- The toothed middle of a track wheel, on a robot that climbs stairs.
- Belt: its inner face lies on a radius of 112.8 mm, and 15 pitches make a turn. At each pitch a rubber nub stands inward, 5 mm high and 16 mm wide across the belt; along the belt it is 19 mm long at its foot and 13 at its tip.
- Two side discs enclose the part, 30 mm apart, held by nine M5 screws on a radius of 85.5 mm.
- Hub: 36 mm in diameter. Three sleeves of 10 mm diameter on a radius of 26 mm bring in the torque.
- Load: 16.3 N m at peak; belt tension 385 N in each run.
- Mud, grit and water, no lubrication, -10 to 40 °C.
- 160 a year.

Rubber nubs and grit run over this part without grease, and a plastic that slides well and doesn't rust suits that. I mill it from 30 mm HDPE sheet in one set-up; a mould wouldn't pay at this number.

The belt lies on the 15 teeth, and the nubs drop into the gaps. Each gap is about 24 mm wide at the rim and goes down to a radius of 106.5 mm. That leaves at least 1 mm round a nub's tip and 3 mm on each side of its foot, so a belt that has stretched a little still enters. The roots have 5.5 mm radii.

At peak each sleeve presses with 16.3 / 0.026 / 3 = 209 N on 10 x 30 mm, or 0.7 MPa, which HDPE bears without creeping much. Nine teardrop windows take out about a quarter of the disc and let mud fall through. The spokes between them are 17 to 19 mm wide, and the screws sit at their outer ends.

The model, in build123d:

```python
"""Wheel core. The toothed middle disc: the belt lies on its teeth, the nubs in its gaps."""

import math
from build123d import *

CLEAR = {2.5: 2.9, 3: 3.4, 4: 4.5, 5: 5.5, 6: 6.6, 8: 9, 10: 11}  # clearance holes
TRACK_R = 112.8
TEETH, TOOTH_GAP, TOOTH_ROOT, ROOT_R = 15, 25, 15, 106.5
CORE_T = 30
SPOKES, WINDOW_OUTER, WINDOW_INNER = 9, (73, 15.5), (45, 7)  # windows: distance and radius of both ends
RIM_SCREW_R = 85.5
HUB_D = 36
HUB_SCREW_R = 26
HUB_SCREWS = 3
HUB_SLEEVE = 10


def outline(corners):
    """A sketch through corners (x, y) or (x, y, radius)."""
    points = [c[:2] for c in corners]
    turning = sum(a[0] * b[1] - a[1] * b[0] for a, b in zip(points, points[1:] + points[:1]))
    with BuildSketch() as shape:
        Polygon(*(points if turning > 0 else points[::-1]), align=None)
        for x, y, radius in (c for c in corners if len(c) > 2 and c[2]):
            fillet(shape.vertices().sort_by_distance((x, y, 0))[0], radius)
    return shape.sketch


def both_edges(half):
    """Corners on the +y side, followed by their mirror images."""
    return [*half, *((x, -y, *rest) for x, y, *rest in reversed(half) if y)]


class Loop:
    """A chain or belt of `count` pitches round two toothed wheels: the first at the origin, the second along +x."""

    def __init__(self, count, teeth, radii, pitch=None, span=None):
        self.count, self.teeth, self.radii, self.span = count, teeth, radii, span or count * pitch / 2
        for _ in range(30):
            self.lean = math.asin((radii[0] - radii[1]) / self.span)
            self.wraps = [teeth[0] * (0.5 + self.lean / math.pi), teeth[1] * (0.5 - self.lean / math.pi)]
            self.run = (count - sum(self.wraps)) / 2
            self.span = span or self.run * pitch / math.cos(self.lean)

    def at(self, k):
        """The place k pitches on from the loop's -x end, anticlockwise; its x points outward."""
        k = (k + self.count / 2) % self.count - self.count / 2
        along = min(max((abs(k) - self.wraps[0] / 2) / self.run, 0), 1)
        if along == 0:
            angle = 2 * math.pi * abs(k) / self.teeth[0]
        elif along < 1:
            angle = math.pi / 2 + self.lean
        else:
            angle = math.pi - 2 * math.pi * (self.count / 2 - abs(k)) / self.teeth[1]
        angle, r = math.pi + math.copysign(angle, k), self.radii[0] + along * (self.radii[1] - self.radii[0])
        return Location((along * self.span + r * math.cos(angle), r * math.sin(angle)), (0, 0, math.degrees(angle)))

    def face(self, more):
        """All that lies within the loop, grown by `more`."""
        r1, r2 = (r + more for r in self.radii)
        sin, cos = math.sin(self.lean), math.cos(self.lean)
        first, second = (r1 * sin, r1 * cos), (self.span + r2 * sin, r2 * cos)
        with BuildSketch() as shape:
            with BuildLine():
                ThreePointArc(first, (-r1, 0), (first[0], -first[1]))
                Line((first[0], -first[1]), (second[0], -second[1]))
                ThreePointArc((second[0], -second[1]), (self.span + r2, 0), second)
                Line(second, first)
            make_face()
        return shape.sketch


def wheel_openings(screw_d):
    """The teardrop windows, the hub's bore and the holes for rim screws and hub sleeves of a wheel disc."""
    (far, big), (near, small) = WINDOW_OUTER, WINDOW_INNER
    window = Pos(far, 0) * Rot(0, 0, 180) * Loop(2, (1, 1), (big, small), span=far - near).face(0)
    with BuildSketch() as openings:
        Circle(HUB_D / 2)
        with PolarLocations(0, SPOKES, 180 / SPOKES):
            add(window)
        with PolarLocations(RIM_SCREW_R, SPOKES):
            Circle(screw_d / 2)
        with PolarLocations(HUB_SCREW_R, HUB_SCREWS):
            Circle(HUB_SLEEVE / 2)
    return openings.sketch


with BuildPart() as core:
    with BuildSketch():
        Circle(TRACK_R)
        with PolarLocations(0, TEETH):
            add(outline(both_edges([(TRACK_R + 1, TOOTH_GAP / 2 + 1), (ROOT_R, TOOTH_ROOT / 2, 5.5)])), mode=Mode.SUBTRACT)
    extrude(amount=CORE_T)
    extrude(wheel_openings(CLEAR[5]), amount=CORE_T, mode=Mode.SUBTRACT)

result = core.part
```
